Carries the electrics of a laser cutter. It is wired on the bench, then fitted through a side doorway 558 wide and 554 high.

Datum: lower front corner; y rearward, z up, in mm.
- Four M4 bosses, 18.5 long, on the wall behind: y 15 and 495, z 15 and 525.
- M4 fixings:
  - three drives: y 325, 380, 435; z 342, 498
  - controller: y 68, 252; z 425, 505
  - mains filter: y 430; z 98, 202
  - device rail: y 52, 392; z 150
  - level ducts: y 90, 410; z 40, 260
  - upright ducts: y 20, 480; z 70, 230
- M3 fixings for a circuit board: y 37, 157, 277; z 337, 395.
- Load: about 7 kg. Metal housings should find earth through the plate.
- Dry bay. 300 a year.

Everything is screwed on from the front, and once the plate is in place nobody can reach behind it. So each fixing gets a pressed-in nut: 22 of M4 and six of M3. The 18.5 mm bosses leave room behind for nuts and screw tips.

The plate is flat 2 mm sheet, 510 x 540 mm. That passes the doorway with 48 mm to spare in width and 14 in height. Seven kilograms and the plate's own 4.3 put only 28 N on each of the four M4 screws, so it needs no folded edges.

I choose galvanised DX51D and leave it unpainted. The zinc protects it in a dry bay, and bare metal lets the housings make contact with earth through their screws.

All holes are cut in one pass with the outline, so the pattern is as true as the laser. The corners are rounded to 4 mm for the hands that lift it in.

The model, in build123d:

```python
"""Backplate, drawn where it stands in the machine.

The datum, its lower front corner, lies at x -240.5, y 110, z 200; the electrics stand out toward -x, and the wall behind is toward +x.
"""

from typing import NamedTuple
from build123d import *

RIGHT, LEFT, BACK, FRONT, UP, DOWN = (Vector(v) for v in ((1, 0, 0), (-1, 0, 0), (0, 1, 0), (0, -1, 0), (0, 0, 1), (0, 0, -1)))
CUT = Mode.SUBTRACT
THREAD_LOCK = ", thread lock"  # on the short screws that axes and doors shake


def both(half, mid=0):
    return (mid - half, mid + half)


def row(count, pitch, mid=0):
    return [mid + (k - (count - 1) / 2) * pitch for k in range(count)]


def grid(xs, ys, zs):
    """All points with these coordinates; each is one number or several."""
    xs, ys, zs = (v if isinstance(v, (list, tuple)) else [v] for v in (xs, ys, zs))
    return [Vector(x, y, z) for x in xs for y in ys for z in zs]


def seat(at, z_way, x_way=None):
    return Location(Plane(at, x_dir=x_way, z_dir=z_way))


def point_in(frame, at):
    return (frame * Pos(Vector(at))).position


def way_in(frame, way):
    return point_in(frame, way) - frame.position


class Screws(NamedTuple):
    """Like screws: where their heads bear, the way they are driven, and the thickness that they clamp."""

    head: str
    d: int
    length: int
    at: list
    way: Vector
    grip: float
    lock: str = ""

    def within(self, *frames):
        return self._replace(at=[point_in(f, p) for f in frames for p in self.at], way=way_in(frames[0], self.way))


CLEARANCE = {3: 3.4, 4: 4.5, 4.2: 4.5, 5: 5.5, 6: 6.6, 8: 9}
COUNTERBORE = {3: 6.5, 4: 8, 5: 9.5, 6: 11, 8: 14.5}
CLINCH = {3: (4.2, 6.35, 1.5), 4: (5.4, 7.9, 2)}  # self-clinching nuts for 2 mm sheet: hole, and diameter and height of the body
SKIN, WALL, PLATE = 1.5, 2, 3  # cladding, cabinet and small plates; bends have one thickness of inside radius
SIDES = both(475)
DEPTH = 720
PLINTH_Z = (17, 27)
BOTTOM = PLINTH_Z[1]
CLAD = 20  # depth of the cladding over the grey cabinet
MID_X = 52  # middle of chamber, table and source
CHAMBER = both(270, MID_X)
CAB_X, CAB_Y, CAB_Z = (SIDES[0] + CLAD, SIDES[1] - 1), (CLAD, DEPTH - CLAD), (BOTTOM + 6, 776)
INNER_Y = (CAB_Y[0] + WALL, CAB_Y[1] - WALL)
FLANGE_LINE = 12
FLANGE_X = (CAB_X[0] + FLANGE_LINE, CHAMBER[0] - FLANGE_LINE, CHAMBER[1] + FLANGE_LINE, CAB_X[1] - FLANGE_LINE)
DOORWAY_Z = (188, 742)
SWITCH_BOX = ((256, CHAMBER[1]), (INNER_Y[0], 70), (84, 180))
SWITCH_TAB = (32, 22)  # the lug that holds the switch cover: along the partition, and high
DOOR_SEAM = 79
DOOR_GAP = 3
HEADER_Z = 761
DRAWER_CATCH_Z = 60
CATCHES = grid(both(60, DOOR_SEAM), CLAD, HEADER_Z) + grid(MID_X, CLAD, DRAWER_CATCH_Z)
CATCH_W = 40
SEAL_W = 10
SILL_CATCHES = grid(both(DOOR_GAP / 2 + 3 * SKIN + CATCH_W / 2, DOOR_SEAM), CLAD, DOORWAY_Z[0] - SEAL_W / 2)  # they end the sill's lips, under the way of the sheet
PANEL_STRIPS = ((-433, FLANGE_X[1]), FLANGE_X[2:])
COVER_STRIPS = both(248, MID_X)
PANEL_SCREW_Z = (47, 404, 769)
COVER_SCREW_Z = (47, 190, 769)
PORT_Z = (107, 187)
MAINS_AT, GAS_AT = grid(409, DEPTH, PORT_Z)
FUME_Z = 102
FUME_SQUARE = 42
CROSS_TUBE = (60, 40, 3)
GIRDER = (100, 60, 4)
GIRDER_Z = CAB_Z[0] + CROSS_TUBE[1]
PAD_T = 10
PAD_Z = GIRDER_Z + GIRDER[1] + PAD_T
TABLE_Y = 290
X_TRAVEL = 200
Y_TRAVEL = 300
X_AT = 10
Y_AT = 290
BLOCK_H = 28
SCREW_H = 25
NUT_TOP = 35
SADDLE_ROOF = 16
BEAM_DEEP = 50
BEAM_TOP = 68
BEAM_Z = PAD_Z + SCREW_H + NUT_TOP + SADDLE_ROOF + BEAM_TOP
CARRIAGE_T = 15
SLIDE_T = 10
CHAIN_OUT = (19, 41)
CHAIN_R = 48
LINK = 26
CHAIN_FOOT = 18
CHAIN_RISE = 2 * CHAIN_R + 1  # between the pins of its two straights
CHAIN_H = CHAIN_RISE + CHAIN_OUT[0]
CHAIN_TRAY_Z = 366
HEAD_HALF = 24
BACKPLATE = ((110, 620), (200, 740))
BOSS_L = CLAD - SKIN
BACKPLATE_X = CHAMBER[0] - WALL - BOSS_L - WALL  # its face
DIN_Y = 332
DIN_Z = 350
DIN_L = 360
INLET_L = 80
WAY_W = 40
WAY_WALL = 1.5
WAY_Y = (130, 590)
WAY_Z = (240, 460)
WAY_L, RISER_L = WAY_Y[1] - WAY_Y[0] - WAY_W, WAY_Z[1] - WAY_Z[0] + WAY_W
BOARD_SIZE = (250, 80)
BOARD_T = 1.6
BOARD_Y = 267
CONTROLLER_Y = 270
NOZZLE_AHEAD = 2 * BLOCK_H + CARRIAGE_T + SLIDE_T + HEAD_HALF  # of the beam's face
SADDLE_MID = TABLE_Y + NOZZLE_AHEAD + BEAM_DEEP / 2  # at mid travel
SADDLE_Y = SADDLE_MID - Y_TRAVEL / 2 + Y_AT
CARRIAGE_X = X_AT - X_TRAVEL / 2
BED = Pos(MID_X, 0, 0)
ON_BED = Pos(0, SADDLE_Y - BEAM_DEEP / 2, BEAM_Z)
ON_GANTRY = Pos(CARRIAGE_X, -BLOCK_H - CARRIAGE_T, 0)
GANTRY = BED * ON_BED
Y_CHAIN = seat((CHAMBER[0] + 27, SADDLE_MID, CHAIN_TRAY_Z), UP, FRONT)
X_CHAIN = Pos(-LINK / 2, BEAM_DEEP - CHAIN_OUT[1] / 2, BEAM_TOP)
X_CHAIN_END, Y_CHAIN_END = CARRIAGE_X + LINK, SADDLE_MID - SADDLE_Y + LINK / 2
INLET_RAIL = seat((CHAMBER[1] + WALL, 530, MAINS_AT.Z + 20), RIGHT, UP)
DRAUGHT_SWITCH = seat((CHAMBER[1] + WALL, 140, 530), RIGHT, UP)
LAMP = seat((CHAMBER[0], 250, 700), RIGHT, BACK)


def panel(y, z, lift=0):
    return Vector(BACKPLATE_X - lift, y, z)


def on_backplate(y, z, lift=0):
    return seat(panel(y, z, lift), LEFT, FRONT)


SERVO_DRIVES = [on_backplate(y, 620) for y in row(3, 55, 490)]
CONTROLLER, LINE_FILTER, BOARD, DIN_RAIL = on_backplate(CONTROLLER_Y, 665), on_backplate(540, DIN_Z), on_backplate(BOARD_Y, 560), on_backplate(DIN_Y, DIN_Z)
WIRE_DUCTS = [on_backplate(sum(WAY_Y) / 2, z) for z in WAY_Z]
RISER_DUCTS = [on_backplate(y, sum(WAY_Z) / 2) * Rot(0, 0, 90) for y in WAY_Y]
ROOF_SCREWS = Screws("Button", 4, 6, grid(FLANGE_X, row(3, 300, DEPTH / 2), CAB_Z[1] + WALL) + grid(MID_X, CLAD + FLANGE_LINE, CAB_Z[1] + WALL), DOWN, WALL)
PANEL_SCREWS = [Screws("Earthing", 4, 8, grid(xs, CAB_Y[1] + PLATE, PANEL_SCREW_Z), FRONT, PLATE) for xs in PANEL_STRIPS]
COVER_SCREWS = Screws("Earthing", 4, 8, grid(COVER_STRIPS, CAB_Y[1] + PLATE, COVER_SCREW_Z), FRONT, PLATE)
CATCH_SCREWS = Screws("Button", 3, 10, grid(both(14), -5, 0), BACK, 5)
DUCT_SCREWS = Screws("Pan", 3, 8, grid(both(FUME_SQUARE / 2, MID_X), CAB_Y[1] + PLATE, both(FUME_SQUARE / 2, FUME_Z)), FRONT, PLATE)
SWITCH_COVER_SCREWS = Screws("Button", 4, 6, grid(CHAMBER[1] - SKIN, both(7, INNER_Y[0] + SWITCH_TAB[0] / 2 + 2), SWITCH_BOX[2][1] + 13), RIGHT, SKIN)
CHAIN_SCREWS = Screws("Countersunk", 4, 8, grid(-CHAIN_FOOT, both(10), 2.5), DOWN, 2.5, THREAD_LOCK)
X_CHAIN_SCREWS = CHAIN_SCREWS.within(ON_GANTRY.inverse() * X_CHAIN * seat((X_CHAIN_END, 0, CHAIN_H), DOWN, RIGHT))
Y_CHAIN_SCREWS = CHAIN_SCREWS.within(GANTRY.inverse() * Y_CHAIN * seat((Y_CHAIN_END, 0, CHAIN_H), DOWN, RIGHT))
CHAIN_TRAY_SCREWS = Screws("Button", 4, 6, grid(CHAMBER[0] + WALL, row(3, 115, 365), CHAIN_TRAY_Z + 27), LEFT, WALL)
BACKPLATE_SCREWS = Screws("Button", 4, 10, grid(BACKPLATE_X, (125, 605), (215, 725)), RIGHT, WALL)
SERVO_DRIVE_SCREWS = Screws("Button", 4, 8, grid(0, both(78), 3), DOWN, 3)
CONTROLLER_SCREWS = Screws("Button", 4, 6, grid(both(92), both(40), 2), DOWN, 2)
FILTER_SCREWS = Screws("Button", 4, 6, grid(0, both(52), 2), DOWN, 2)
DIN_SCREWS = Screws("Pan", 4, 5, grid(both(DIN_L / 2 - 10), 0, 1), DOWN, 1)
INLET_SCREWS = DIN_SCREWS._replace(at=grid(both(INLET_L / 2 - 10), 0, 1))
WIRE_DUCT_SCREWS, RISER_SCREWS = (Screws("Button", 4, 6, grid(both(length / 2 - 50), 0, WAY_WALL), DOWN, WAY_WALL) for length in (WAY_L, RISER_L))
BOARD_SCREWS = Screws("Pan", 3, 6, grid(row(3, BOARD_SIZE[0] / 2 - 5), (-23, 35), BOARD_T), DOWN, BOARD_T)
LAMP_SCREWS = Screws("Button", 4, 6, grid(both(150), 0, 2), DOWN, 2)
DRAUGHT_SCREWS = Screws("Button", 4, 6, grid(both(31), 0, 2), DOWN, 2)


def roof_screws(x):
    return ROOF_SCREWS._replace(at=[p for p in ROOF_SCREWS.at if p.X == x])


CLINCHED = {  # the screws for which each sheet has nuts
    "Front wall": [roof_screws(MID_X), CATCH_SCREWS.within(*map(Pos, CATCHES + SILL_CATCHES))],
    "Left partition": [roof_screws(FLANGE_X[1]), CHAIN_TRAY_SCREWS, LAMP_SCREWS.within(LAMP)],
    "Right partition": [roof_screws(FLANGE_X[2]), INLET_SCREWS.within(INLET_RAIL), SWITCH_COVER_SCREWS, DRAUGHT_SCREWS.within(DRAUGHT_SWITCH)],
    "Left wall": [roof_screws(FLANGE_X[0])],
    "Right wall": [roof_screws(FLANGE_X[3])],
    "Rear wall": [*PANEL_SCREWS, COVER_SCREWS, DUCT_SCREWS],
    "Chain tray": [CHAIN_SCREWS.within(Y_CHAIN)],
    "Y chain carrier": [Y_CHAIN_SCREWS],
    "X chain carrier": [X_CHAIN_SCREWS],
    "Backplate": [SERVO_DRIVE_SCREWS.within(*SERVO_DRIVES), CONTROLLER_SCREWS.within(CONTROLLER), FILTER_SCREWS.within(LINE_FILTER), DIN_SCREWS.within(DIN_RAIL),
                  WIRE_DUCT_SCREWS.within(*WIRE_DUCTS), RISER_SCREWS.within(*RISER_DUCTS), BOARD_SCREWS.within(BOARD)],
}


def block(xs, ys, zs, mode=Mode.ADD, r=0, along=Axis.Z):
    """A box between these coordinates; r rounds its edges along one axis."""
    low = Vector(min(xs), min(ys), min(zs))
    box = Solid.make_box(*(Vector(max(xs), max(ys), max(zs)) - low), Plane(low))
    add(box.fillet(r, box.edges().filter_by(along)) if r else box, mode=mode)


def rods(points, way, d, span, mode=Mode.ADD):
    """A cylinder at each point, over span (a length, or from and to) along way."""
    start, end = span if isinstance(span, tuple) else (0, span)
    add([Solid.make_cylinder(d / 2, end - start, Plane(Vector(p) + way * start, z_dir=way)) for p in points], mode=mode)


def holes(points, way, d, span):
    rods(points, way, d, span, CUT)


def clear(screws, sunk=0):
    """Clearance holes, counterbored from sunk above the heads' seats."""
    holes(screws.at, screws.way, CLEARANCE[screws.d], screws.grip)
    if sunk:
        holes(screws.at, -screws.way, COUNTERBORE[screws.d], sunk)


def nut_holes(*sets):
    """For clinch nuts, in the sheet that the screws go into."""
    for screws in sets:
        holes(screws.at, screws.way, CLINCH[screws.d][0], (screws.grip, screws.grip + WALL))


with BuildPart() as plate:
    block((BACKPLATE_X, BACKPLATE_X + WALL), *BACKPLATE, r=4, along=Axis.X)
    clear(BACKPLATE_SCREWS)
    nut_holes(*CLINCHED["Backplate"])

result = plate.part
```
